- Holds a drone's input capacitor at the tail, and steadies the two main battery leads where they leave the body.
- Datum: the deck's top face, midway between the two rear posts; +y forward. The deck ends at y = −6.
- Posts: hexagonal, 5.5 mm across flats, at x = ±20, 30 mm high, with the roof on top. A spanner must still reach their upper ends.
- Capacitor: 18 mm across, 35 mm long, 14 g, lying along y with its rear end at y = −5. That end has a safety vent, which must stay open.
- Leads: copper in soft silicone, 5.4 mm thick, at x = ±12, 5 mm above the deck. Users tug on them at every battery change.
- Capacitor and leads are soldered to a circuit board first; all go down onto the posts together.
- 2,000 a year.

With capacitor and leads already soldered, the holder must slide down as part of the set. Two sleeves with 6.6 mm bores drop over the posts. They are 20 mm high, so the top 10 mm of each post stays free for the spanner, and the roof keeps the holder down.

Between them a 2.4 mm web carries a ring, 14 mm long. The capacitor pushes in from the front against a 1.2 mm lip, whose 16 mm opening leaves the vent free. The bore has 0.3 mm of play, so the capacitor is glued in, with the glue kept off the vent.

Each lead snaps from below into a slot with a 4.2 mm neck, and is guided over 14 mm. Once the holder is down, the deck closes the slots. Leads that get tugged sideways then bend here and not at their solder joints. The slots alone would pass a lengthwise tug on to the joints: they are 5.4 mm wide at the web and 5.5 mm at both ends, so the leads can slide. Each slot therefore runs on forward past the ring, to y = 8, and a 2.5 mm cable tie, drawn tight round the lead just ahead of it, stops against its end. With a strap 1 mm thick the tie stands about 7 mm across, too wide to follow the lead in. It is fitted before the set goes down, with its head outward, as only 2.3 mm is free between lead and deck.

Web and sleeves keep the necks stiff, so it is the leads' soft silicone that gives the 1.2 mm as they snap in. Unfilled PA6 is tough enough to take this and later knocks without cracking. The mould parts through the web and forms ring and slots from both sides. One slide from below makes the two bores.

CAD program (CadQuery, mm):

```python
"""Capacitor holder. A ring on a web between two sleeves, which slip over the rear standoffs and leave their tops free for a spanner; origin at the ring's centre. It draws along y, both ways from the web."""

import cadquery as cq

MAIN_D = 5.4
DRAFT = 1
FIT_DRAFT = 0.6
ROOT_R = 1
ARM_Z = 296
ARM_T = 8
PLATE_T = 3
STANDOFF_X = 20
STANDOFF_YS = (-104, -64, 60)
STANDOFF_H = 30
ARM_TOP = ARM_Z + ARM_T
DECK_Z = ARM_TOP + PLATE_T
CAPACITOR_D = 18
CAPACITOR_Y = -109
HOLDER_D = 23
HOLDER_L = 14
HOLDER_WEB = (26, 2.4)
SLEEVE_D, SLEEVE_BORE, SLEEVE_H = 10, 6.6, 20
BODY_MID = DECK_Z + STANDOFF_H / 2
HOLDER_PLAY, HOLDER_LIP, CAPACITOR_PLAY, GRIP_L, GRIP_H, GRIP_NECK, GRIP_WALL = 0.4, 1.2, 0.3, 7, 10, 4.2, 1.8
GRIP_FRONT = 8  # past the ring, where there is room for a cable tie round each lead
CAPACITOR_Z = BODY_MID - HOLDER_PLAY / 2
MAIN_PADS = {"plus": (-12, -48), "minus": (12, -48)}

back, deck, web = CAPACITOR_Y - STANDOFF_YS[0], DECK_Z - CAPACITOR_Z, HOLDER_WEB[1] / 2
rear, bore, leads = back - HOLDER_LIP, (CAPACITOR_D + CAPACITOR_PLAY) / 2, [(x, deck + GRIP_H / 2) for x, _ in MAIN_PADS.values()]
sleeves = [(-STANDOFF_X, 0), (STANDOFF_X, 0)]

holder = (
    cq.Workplane("XY", origin=(0, 0, deck))
    .pushPoints(sleeves)
    .circle(SLEEVE_D / 2)
    .extrude(SLEEVE_H)
)
holder = holder.union(
    cq.Workplane("XY", origin=(0, 0, deck)).box(2 * STANDOFF_X, 2 * web, SLEEVE_H, centered=(True, True, False))
)
holder = holder.union(
    cq.Workplane("XY").box(HOLDER_WEB[0], 2 * web, STANDOFF_H - HOLDER_PLAY).edges("|Y").fillet(2 * ROOT_R)
)

# two hoods that guide the main leads and keep them off the deck's edge; the leads' ties stop against their front ends
hood_r = MAIN_D / 2 + GRIP_WALL
for length in (GRIP_L - web, -GRIP_FRONT):
    for x, z in leads:
        hood = (
            cq.Workplane("XZ", origin=(x, 0, z))
            .moveTo(-hood_r, -GRIP_H / 2)
            .lineTo(hood_r, -GRIP_H / 2)
            .lineTo(hood_r, 0)
            .threePointArc((0, hood_r), (-hood_r, 0))
            .close()
            .extrude(length, taper=DRAFT)
        )
        holder = holder.union(hood)

for length in (-rear, -HOLDER_L - rear):
    holder = holder.union(cq.Workplane("XZ").circle(HOLDER_D / 2).extrude(length, taper=DRAFT))

# open slots, which widen both ways from here
for x, z in leads:
    lead = cq.Workplane("XZ", origin=(x, web, z)).circle(MAIN_D / 2).extrude(GRIP_FRONT, both=True, taper=-FIT_DRAFT)
    neck = (
        cq.Workplane("XZ", origin=(x, web, z))
        .polyline([
            (GRIP_NECK / 2, 0),
            (-GRIP_NECK / 2, 0),
            (-GRIP_NECK / 2, -MAIN_D / 2),
            (-MAIN_D / 2, -GRIP_H / 2 - 1),
            (MAIN_D / 2, -GRIP_H / 2 - 1),
            (GRIP_NECK / 2, -MAIN_D / 2),
        ])
        .close()
        .extrude(GRIP_FRONT, both=True, taper=-FIT_DRAFT)
    )
    holder = holder.cut(lead).cut(neck)

holder = holder.cut(
    cq.Workplane("XZ", origin=(0, back, 0)).circle(bore).extrude(-HOLDER_L, taper=-FIT_DRAFT)
)
holder = holder.cut(cq.Workplane("XZ").circle(CAPACITOR_D / 2 - 1).extrude(HOLDER_L, both=True))

# the bores open downward, which leads them onto the standoffs
holder = holder.cut(
    cq.Workplane("XY", origin=(0, 0, deck + SLEEVE_H))
    .pushPoints(sleeves)
    .circle(SLEEVE_BORE / 2)
    .extrude(-SLEEVE_H, taper=-FIT_DRAFT)
)

result = holder
```
